- Job: the fixed pin on which one wheel arm of a vineyard rover swings ±10°.
- Datum: the outer face of the suspension bracket, measured inward along the pin.
- Bracket: 0 to 13.5 mm, bore 20 mm, with four M5 threads on a 42 mm circle round it.
- Arm: two flanged plain bushes of 20 mm bore, whose outer faces stand at 13.5 and 54.5 mm. The arm must not slide off the inner end.
- Load: 195 N m of bending where the pin leaves the bracket, from a 3 g bump.
- Outside the bracket, the tyre passes 42.5 mm from the pin's axis.
- Rain, mud and fertiliser; bushes are not greased.
- The pin must come out for service after years in the wet.
- 80 a year.

Bending settles the material. 195 N m in a 19.96 mm pin gives 32M/πd³ = 250 MPa. Annealed 304 yields at about 200, so I take 17-4PH bar, bought aged at H1150, with a proof stress of 725 MPa. It also resists rust under the dry bushes.

The pin is turned in one piece with a 54 mm flange, 6 mm thick, which four M5 screws clamp to the bracket. Its 27 mm radius stays well clear of the tyre. The journal ends at 54.7 mm, 0.2 mm past the bushes, so a washer screwed to the end holds the arm without pinching it. That screw has an M8 thread 16 mm deep, which stops well short of the highly stressed section.

A second M8 thread in the outer end takes a puller. A 28 mm boss, 3 mm high, gives it more depth.

The part in CadQuery (millimetres):

```python
"""Pivot pin."""

import cadquery as cq

PITCH = {2: 0.4, 3: 0.5, 4: 0.7, 5: 0.8, 6: 1, 8: 1.25, 12: 1.5, 16: 1.5}
CLEAR = {2: 2.4, 3: 3.4, 4: 4.5, 5: 5.5, 6: 6.6, 8: 9}
LEAD_IN = 0.4  # chamfer on turned edges, and on milled seats of bearings, bushes and pivot pins
PILOT_PLAY = 0.04  # between a spigot and its bore
END_PLAY = 0.2
ARM_BOSS_H = 28
PIN_D = 20
BUSH_FLANGE = 1.5
PIN_FLANGE_D, PIN_FLANGE_T, PIN_PCD, PIN_THREAD, PULLER_THREAD = 54, 6, 42, (8, 16), (8, 10)
BRACKET_T = 25
PIN_LENGTH = BRACKET_T + ARM_BOSS_H + BUSH_FLANGE + END_PLAY
PIN_BOSS_D, PIN_BOSS_H = 28, 3


def tapped(part, face, d, depth):
    """A blind thread, drilled three pitches deeper."""
    part = part.faces(face).workplane(origin=(0, 0, 0)).hole(d, depth)
    return part.faces(face).workplane(origin=(0, 0, 0)).hole(d - PITCH[d], depth + 3 * PITCH[d])


# flange, with its top at z = 0
pin = (
    cq.Workplane("XY")
    .circle(PIN_FLANGE_D / 2)
    .extrude(-PIN_FLANGE_T)
    .edges("%CIRCLE")
    .chamfer(LEAD_IN)
    .faces(">Z")
    .workplane(origin=(0, 0, 0))
    .polarArray(PIN_PCD / 2, 45, 360, 4)
    .hole(CLEAR[5])
)

# pin above the flange
pin = (
    pin.faces(">Z")
    .workplane(origin=(0, 0, 0))
    .circle((PIN_D - PILOT_PLAY) / 2)
    .extrude(PIN_LENGTH)
    .faces(">Z")
    .edges()
    .chamfer(LEAD_IN)
)

# boss below the flange
pin = (
    pin.faces("<Z")
    .workplane(origin=(0, 0, 0))
    .circle(PIN_BOSS_D / 2)
    .extrude(PIN_BOSS_H)
    .faces("<Z")
    .edges()
    .chamfer(LEAD_IN)
)

pin = tapped(pin, ">Z", *PIN_THREAD)
pin = tapped(pin, "<Z", *PULLER_THREAD)  # for a puller

result = pin
```
